On a robot's back, a stop button, a power button and a charge socket need a firm mount behind the outer cover. They sit in a row 32 mm apart; each has a 16 mm threaded body, takes a wall of up to 3.5 mm, reaches up to 34 mm behind the wall's face and is held by a nut up to 21 mm across its corners. The mount stands on a sheet panel with a 22 mm wire hole behind each control and two M3 threads, 26 mm to each side and 22 mm below the row. The cover's inside is about 40 mm from the panel, the stop button's head must stand outside the cover, and a hard push of about 100 N is expected; 20 are made a year.

The controls are 34 mm deep and the cover is about 40 mm from the panel, so I set their common face at 37.5 mm. The solder tags then clear the panel by 3.5 mm, and the face clears the cover.

The face is 3 mm thick, within the 3.5 mm that the controls allow, with 16.2 mm holes. Behind it are three bays, open toward the panel and at the top, so nuts and wires go on at the bench. The walls between the bays are 3 mm thick and run back to the panel. A push on the stop button goes straight down the two beside it.

Below the row the bays turn round: they are open outward and leave a 3 mm foot on the panel, where both M3 screws can be reached from outside. No bay is undercut, so a plain two-part mould would do, but 20 pods a year don't pay for one. Printed in PA12 powder they need none.

CAD program (CadQuery, mm):

```python
"""Control pod. One bay for each control.

x = 0 is the stop button's middle; y = 73 is the panel's outer face, with +y outward;
z is the height above the robot's soles, with the row of controls at 1352.
"""

import cadquery as cq

CLEAR = {2: 2.4, 2.5: 2.9, 3: 3.4, 4: 4.5, 5: 5.5, 6: 6.6, 8: 9}

SPINE_Y = 70
PANEL_T = 3
STOP_H = 1352
POD_SCREWS = [(26, 1330), (-26, 1330)]
CONTROLS = {"Power button": -32, "Stop button": 0, "Charge socket": 32}
POD_TOP, POD_T = 110.5, 3

foot, low, high = SPINE_Y + PANEL_T, STOP_H - 29, STOP_H + 17
depth = POD_TOP - foot

pod = (
    cq.Workplane("XY", origin=(0, foot, low))
    .box(92, depth, high - low, centered=(True, False, False))
    .edges("|Z and >Y")
    .fillet(3)
)

for left, right in ((-43, -17.5), (-14.5, 14.5), (17.5, 43)):
    pod = pod.cut(
        cq.Workplane("XY", origin=(left, foot, STOP_H - 17))
        .box(right - left, depth - POD_T, high - (STOP_H - 17), centered=False)
    )
    pod = pod.cut(
        cq.Workplane("XY", origin=(left, foot + POD_T, low))
        .box(right - left, depth - POD_T, STOP_H - 17 - low, centered=False)
    )

front = cq.Workplane("XZ", origin=(0, POD_TOP, 0))
pod = pod.cut(
    front.pushPoints([(x, STOP_H) for x in CONTROLS.values()]).circle(16.2 / 2).extrude(depth)
)
pod = pod.cut(front.pushPoints(POD_SCREWS).circle(CLEAR[3] / 2).extrude(depth))

result = pod
```
